Design the swinging core of a pull handle for a plug-in power unit. Its datum is the hinge axis, level and 6 mm ahead of the unit's front panel.

Two fixed brackets hold it from outside; their inner faces are 38 mm apart. Each hinge is a rivet with a 3 mm shoulder. A wave washer, pressed to 0.6 mm, bears on the inner side of each arm for friction. A plastic grip, 36 mm long and 7.2 mm high, is moulded round the front bar; with the grip on, nothing may reach more than 19 mm ahead of the axis. A fan guard rises 3.7 mm from the panel between the brackets, and fingers need 12 mm between it and the grip. The handle swings about 90 degrees up and down. A technician may pull with 150 N, spread along the grip. Dry indoor air, 100,000 pieces a year.

The bar governs. Taken as a beam that is free at its corners, it sees 150 x 36.5 / 8 = 684 N mm. A section of 5.2 x 1.5 mm has 1.95 mm³, which gives 350 MPa. That is right at S355's yield, but the real corners share the moment; a pull test must confirm it.

The piece is a U bent from 1.5 mm strip with 1.5 mm inside radii, made in a progressive die and zinc plated. It measures 38 mm over the arms to fit between the brackets. The arms are 6 mm high with round ends, so they turn without catching the panel, and their 3.2 mm holes run on the 3 mm shoulders.

The bar's front face lies 15.3 mm ahead of the axis, which leaves room for the grip's plastic and for fingers behind it. The bar narrows to 5.2 mm so that 1 mm of plastic covers its edges.

The model, in CadQuery:

```python
"""Bail. Around the pivots' axis."""

import cadquery as cq

RIVET_PLAY = 0.1
HANDLE_T = 1.5
PIVOT_Y = -6
PIN_D = 3
BAIL_W, BAIL_H, BAIL_Y, BAIL_BAR_H = 38, 6, -21.3, 5.2

y = BAIL_Y - PIVOT_Y  # front face of the bar
step = y + HANDLE_T / 2 + 3.5 * HANDLE_T / 2

# side view, with round ends and pivot holes, across the whole width
bail = (
    cq.Workplane("YZ")
    .moveTo(0, -BAIL_H / 2)
    .threePointArc((BAIL_H / 2, 0), (0, BAIL_H / 2))
    .lineTo(step, BAIL_H / 2)
    .lineTo(step, BAIL_BAR_H / 2)  # the bar is narrower under the grip
    .lineTo(y, BAIL_BAR_H / 2)
    .lineTo(y, -BAIL_BAR_H / 2)
    .lineTo(step, -BAIL_BAR_H / 2)
    .lineTo(step, -BAIL_H / 2)
    .close()
    .moveTo(0, 0)
    .circle(PIN_D / 2 + RIVET_PLAY)
    .extrude(BAIL_W / 2, both=True)
    .edges("|Z and <Y")
    .fillet(2 * HANDLE_T)
)

# space between the legs
gap = (
    cq.Workplane("XY", origin=(0, y + HANDLE_T, 0))
    .box(BAIL_W - 2 * HANDLE_T, BAIL_W, 2 * BAIL_H, centered=(True, False, True))
    .edges("|Z and <Y")
    .fillet(HANDLE_T)
)

result = bail.cut(gap)
```
